A drone's drop-in spray tank rests on its frame plate under its own weight, and two of these parts, 600 a year, keep it from lifting. Take the plate's top and the tank's rear wall as datums. On the tank are two bosses with M5 threads, 24 mm apart and 36 mm above the plate, standing 3 mm off the wall. In the plate is an M4 thread for a thumb screw, 20 mm behind the wall and midway between the bosses. The tank is a large plastic moulding whose width and height vary by a few millimetres. Allow for 300 N upward on the whole tank, and for pesticide and washing.

An angle does the job: one leg on the tank, one toe under the thumb screw. It is laser cut from 3 mm 5052-H32, which folds without cracking, bent once and anodised.

Each lug takes 150 N. From the thumb screw to the upright is about 14 mm, so the toe sees 2.1 N·m. Beside the screw's slot 29.5 mm of its 42 mm width is left, which makes 47 MPa, well inside the alloy's strength.

The moulding's spread sets the holes. The M5 holes are upright slots with 4 mm of travel, so the lug is set down on the plate before it is tightened. The toe has a slot across it with 8 mm of travel, so the screw still finds its thread when the tank comes out wide or narrow.

The upright is 48 mm high, which leaves metal above the slots, and the toe ends 30 mm behind the wall.

CAD program (OpenSCAD, mm):

```openscad
// Tank lug. The plate's top is at z = 452 and the tank's rear wall at y = 92; the toe points to +y, away from the tank.

$fn = 96;
eps = 0.01;

ARM_Z = 425;  // height of the arm tubes' axes
CLEAR_4 = 4.5;  // clearance holes
CLEAR_5 = 5.5;
SHEET = 2;
FRAME_GAP = 50;
ROOF_Z = ARM_Z + FRAME_GAP / 2;
TOP_Z = ROOF_Z + SHEET;
TANK_Y = -20;
TANK_DEPTH = 224;
LUG_W = 42;
LUG_T = 3;
LUG_H = 48;
LUG_TOE = 30;
LUG_SCREW_Z = 488;
THUMB_Y = 112;
// the lugs are set to the moulding's height; the toes' slots take up 8.5 mm either way on its width, where 4.6 are needed
LUG_SLOT = 4;
TOE_SLOT = 8;
TANK_SCREWS = [-12, 12];
TANK_BOSS_T = 3;
TANK_BACK = TANK_Y + TANK_DEPTH / 2;
LUG_BACK = TANK_BACK + TANK_BOSS_T;

function arc(centre, r, from, to, steps = $fn / 4) =
    [for (i = [0 : steps])
        let (a = from + (to - from) * i / steps)
        centre + r * [cos(a), sin(a)]];

// Sheet bent into an L, its outer corner at the origin; radius is the inside of the bend.
module bent_strip(length, height, width, radius, thick) {
    centre = [radius + thick, radius + thick];
    rotate([90, 0, 90])
        linear_extrude(width, center = true)
            polygon(concat(
                [[0, height]],
                arc(centre, radius + thick, 180, 270),
                [[length, 0], [length, thick]],
                arc(centre, radius, 270, 180),
                [[thick, height]]
            ));
}

// Slot along x, separation between the centres of its ends.
module slot(separation, width, depth) {
    linear_extrude(depth, center = true)
        hull()
            for (x = [-separation / 2, separation / 2])
                translate([x, 0]) circle(d = width);
}

difference() {
    translate([0, LUG_BACK, TOP_Z])
        bent_strip(TANK_BACK + LUG_TOE - LUG_BACK, LUG_H, LUG_W, LUG_T + 1, LUG_T);

    translate([0, THUMB_Y, TOP_Z + LUG_T / 2])
        slot(TOE_SLOT, CLEAR_4, LUG_T + 2 * eps);

    for (x = TANK_SCREWS)
        translate([x, LUG_BACK + LUG_T / 2, LUG_SCREW_Z])
            rotate([90, 0, 0])
                rotate(90)
                    slot(LUG_SLOT, CLEAR_5, 2 * LUG_T);
}
```
